- Job: keep a hand-tilted camera in its open-topped forks in a toy aircraft's nose, and hold an infrared emitter. Origin at the craft's centre on the floor, nose toward -y.
- The camera's axis runs along x at y -58.8, z 10.8. Rubber rings of 4.5 outside diameter sit on it at x ±7.5 to ±8.8, in forks 4.1 wide. They must be squeezed to 4.1 from above as well, as they brake the tilt.
- The shell round the camera ends at z 17.3, with two bosses at x ±11.8, y -57, cored for 1.4 tapping screws.
- The emitter is 2.5 wide, 2.0 high and 1.3 deep. Its back is at y -63.1, its middle at x -4.9, z 17.4, and it shines forward. Its lens, 1.8 across, stands out 0.9 further, to y -65.3.
- A receiver at x 0, z 21.8 must not see it directly. The receiver's case spans x -2.5 to 4.45 and y -65.6 to -62.8, and reaches down to z 19.3.
- An aerial 3 thick and 18 long lies across the top at y -53.2.
- 200,000 a year.

Three small jobs lie close together here, so one ABS moulding does them all. A flat plate 1.2 mm thick rests on the shell at z 17.3 and takes two screws through 1.6 mm holes. Its flat top gives the aerial a place to be stuck on.

Two fingers reach down from the plate to z 12.85, which is 2.05 mm above the camera's axis. They close the forks to the same 4.1 mm as their width, so each ring is squeezed by 0.2 mm a side and brakes evenly. The fingers are 3.8 mm wide and 1.3 mm thick, and the core forms them without a slide.

The emitter sits in a pocket 2.56 mm wide under a hood with 1 mm side walls. The pocket is open below and 0.06 mm wider than the emitter, so glue holds it there. A slot behind it lets the leads out.

The hood leaves the front open, but hides the emitter from the receiver. The side next to the receiver reaches down to z 16.4, level with the emitter's underside. If it ended at z 17.3 like the other side, the lower half of the lens would shine past it onto the receiver's case. It clears the top of the camera by 0.1 mm, as the emitter does.

The pocket holds the emitter with its back at y -62.4, which is 0.7 mm behind the brief's place. At y -63.1 the tip of the lens would stand 0.1 mm out in front of the hood, and the hood can't come forward to cover it, as the wall of the nose is only 0.2 mm away. The designer of the nose is asked to move the emitter and the start of its leads back by the same 0.7 mm. The tip of the lens then lies 0.6 mm inside the hood, and light that slants up past the hood's front meets the wall of the nose before it gets to the receiver. A hood merely flush with the tip wouldn't do, as the receiver's case reaches 0.3 mm further forward than the tip at the brief's place.

The model, in build123d:

```python
"""Camera clamp. Roofs the recess, holds the trunnions' O-rings down in their forks, and hoods the infrared emitter off from the sensor."""

from math import atan2, copysign, cos, radians, tan
from build123d import *

WALL = 1.2
DRAFT = 1.0  # degrees, on bosses, ribs and bores
RING_BORE = 4.1
NOSE = -66.8
EMITTER = (-4.9, -62.4, 17.4)  # 0.7 behind the brief's place, so that the hood covers the tip of its lens
EMITTER_BODY = (2.5, 2.0, 1.3)
CAMERA = (0, -58.8, 10.8)
RECESS_BACK = -52.5
RECESS_TOP = 17.3
CLAMP_SCREW = (11.8, -57.0)


def slope(angle):
    return tan(radians(angle))


def both_sides(half):
    """An outline from the corners of its +x half."""
    return [*half, *[(-c[0], *c[1:]) for c in reversed(half) if c[0]]]


def oblong(x0, x1, y0, y1, *radius):
    return [(x0, y0, *radius), (x1, y0, *radius), (x1, y1, *radius), (x0, y1, *radius)]


def ring(corners, inset, z):
    """The outline through corners (x, y, radius if rounded), moved in by inset, at the height z or z(x)."""
    spots = [Vector(c[0], c[1]) for c in corners]
    turn = copysign(1, sum(a.cross(b).Z for a, b in zip(spots, spots[1:] + spots[:1])))
    marks = []
    for corner, before, here, after in zip(corners, spots[-1:] + spots, spots, spots[1:] + spots[:1]):
        a, b = (here - before).normalized(), (after - here).normalized()
        half = atan2(a.cross(b).Z, a.dot(b)) * turn / 2
        inward = Vector(-a.Y - b.Y, a.X + b.X).normalized() * turn
        points = [here + inward * (inset / cos(half))]
        if len(corner) > 2:
            r = max(corner[2] - inset * copysign(1, half), 0.3)
            run = r * tan(abs(half))
            points = [points[0] - a * run, points[0] + inward * copysign(r / cos(half) - r, half), points[0] + b * run]
        marks.append([Vector(p.X, p.Y, z(p.X) if callable(z) else z) for p in points])
    edges = []
    for mark, following in zip(marks, marks[1:] + marks[:1]):
        edges += [Edge.make_three_point_arc(*mark)] if len(mark) == 3 else []
        edges.append(Edge.make_line(mark[-1], following[0]))
    return Wire(edges)


def stepped(corners, *levels):
    """A solid through the outline at each level (inset, z)."""
    return Solid.make_loft([ring(corners, *level) for level in levels], ruled=True)


def drafted(corners, z0, z1, draft=DRAFT, inset=0.0):
    """The outline at z0, narrowing by its draft toward z1."""
    return stepped(corners, (inset, z0), (inset + abs(z1 - z0) * slope(draft), z1))


def slab(x0, x1, y0, y1, z0, z1):
    return Solid.make_box(abs(x1 - x0), abs(y1 - y0), abs(z1 - z0), Plane((min(x0, x1), min(y0, y1), min(z0, z1))))


def peg(at, d, z0, z1, draft=DRAFT):
    """A boss or bore that is d across at z0 and narrows by its draft toward z1."""
    place, high = Plane((at[0], at[1], z0), z_dir=(0, 0, z1 - z0)), abs(z1 - z0)
    return Solid.make_cone(d / 2, d / 2 - high * slope(draft), high, place) if draft else Solid.make_cylinder(d / 2, high, place)


def pair(at):
    return [(-at[0], *at[1:]), at]


(x, y), (ex, ey, ez), (wide, high, _) = CLAMP_SCREW, EMITTER, EMITTER_BODY
with BuildPart() as clamp:
    add(drafted(both_sides([(8.6, NOSE + 4.4, 0.5), (x + 2, y - 2, 1), (x + 2, y + 2, 1), (8.6, RECESS_BACK + 1.2, 0.5)]), RECESS_TOP, RECESS_TOP + WALL, 0))
    for sx in (-1, 1):
        add(drafted(oblong(sx * 7.6, sx * 8.9, CAMERA[1] - 1.9, CAMERA[1] + 1.9), RECESS_TOP, CAMERA[2] + RING_BORE / 2))
    add(slab(ex - wide / 2 - 1, ex + wide / 2 + 1, NOSE + 1.6, ey + 1, RECESS_TOP, ez + high / 2 + 1.1))
    add(slab(ex + wide / 2 + 0.03, ex + wide / 2 + 1, NOSE + 1.6, ey + 1, ez - high / 2, ez + high / 2))  # the side next to the receiver reaches down to the emitter's underside
    add([slab(ex - wide / 2 - 0.03, ex + wide / 2 + 0.03, NOSE, ey, RECESS_TOP, ez + high / 2), slab(ex - 1.1, ex + 1.1, ey, ey + 3.4, RECESS_TOP, RECESS_TOP + WALL)], mode=Mode.SUBTRACT)
    add([peg(at, 1.6, RECESS_TOP, RECESS_TOP + WALL, 0) for at in pair(CLAMP_SCREW)], mode=Mode.SUBTRACT)

result = clamp.part
```
